- Disc blade that slits the jacket of scrap cable, 15.5 to 20 mm round, as a toothed roller draws it past.
- Datum: the roller's axis. The cable lies in a 90° groove with its apex 32.75 mm above that axis. The blade shaft is 90 mm above it when shut and can be raised 12 mm, which must free the largest cable.
- Depth of cut when shut: more than 4.5 mm in the smallest cable.
- Shaft: ground to 39.95 mm, with a key 12 mm wide whose top is 23 mm from the shaft's axis.
- A collar on each side, 76 mm in diameter next to the blade, clamps it.
- A fixed scraper leaves a slot 4 mm wide, reaching 45 mm from the shaft's axis.
- Load: 1500 N radially, and an estimated 28 N m through the key, at 114 rpm.
- Unheated shed, copper chips, all-day use.
- 300 a year.

The diameter follows from the two ends of the cable range. The top of a 15.5 mm cable lies 32.75 + 7.75 × 2.414 = 51.5 mm above the roller's axis. With the shaft at 90 mm, an 88 mm blade reaches down to 46 mm and cuts 5.5 mm deep. A 20 mm cable tops out at 56.9 mm, so 10.9 mm of the 12 mm lift frees it.

The disc is 2 mm thick, half the scraper's slot, and the collars support it to within 6 mm of the edge. Two 3 mm bevels meet at about 35° and leave a land of 0.1 mm, which is less fragile than a feather edge.

The key presses on a small area: 28 N m at 21 mm is 1330 N, on about 2 × 3.5 mm, or 190 MPa. Hardened O1 carries that and keeps its edge against copper. A flat disc suits laser cutting, then hardening and grinding. The keyway's corners have 0.5 mm radii, so that they do not crack in the quench.

CAD program (build123d, mm):

```python
"""Blade 88. The origin is the disc's centre, on the blade shaft's axis, and z runs along that shaft."""

from build123d import *

CHANNELS = [
    (-128, 33.5, 38, 45, 68, 48, 2),
    (-82, 29, 33.5, 36, 68, 42, 1.5),
    (-41, 24.5, 29, 34, 78, 38, 1.5),
    (-5, 20, 24.5, 24, 78, 32, 1.5),
    (26, 15.5, 20, 22.5, 88, 28, 1.5),
    (52, 11.5, 15.5, 18, 90, 22, 1),
    (74, 8.5, 11.5, 12, 90, 18, 1),
    (93, 6, 8.5, 10.5, 93, 13, 1.5),
    (108, 4, 6, 6, 93, 10, 1.5),
    (123, 2.5, 4, 6, 94, 8, 1.5),
    (138, 1.5, 2.5, 3.6, 94, 6, 1.5),
]
BLADE_THICK, BLADE_BEVEL, BLADE_LAND = 2, 3, 0.1
STACK_D = 40
KEY_CORNER = 0.5
KEYS = {22: (6, 6, 3.5, 2.8), 25: (8, 7, 4, 3.3), 28: (8, 7, 4, 3.3), 40: (12, 8, 5, 3.3)}
SIDES = (-1, 1)


def blade_keyway():
    """The stack key's way, with round corners for the quench."""
    width, _, _, depth = KEYS[STACK_D]
    RectangleRounded(STACK_D / 2 + depth, width + 0.2, KEY_CORNER, align=(Align.MIN, Align.CENTER), mode=Mode.SUBTRACT)


def make_blade(d):
    with BuildPart() as blade:
        with BuildSketch():
            Circle(d / 2)
            Circle(STACK_D / 2, mode=Mode.SUBTRACT)
            blade_keyway()
        extrude(amount=BLADE_THICK / 2, both=True)
        with BuildSketch(Plane.XZ):  # bevelled from both sides
            for side in SIDES:
                Polygon((d / 2 - BLADE_BEVEL, side * BLADE_THICK / 2), (d / 2, side * BLADE_LAND / 2), (d / 2, side * BLADE_THICK / 2), align=None)
        revolve(axis=Axis.Z, mode=Mode.SUBTRACT)
    return blade.part


result = [make_blade(channel[4]) for channel in list(CHANNELS)[4:5]][0]
```
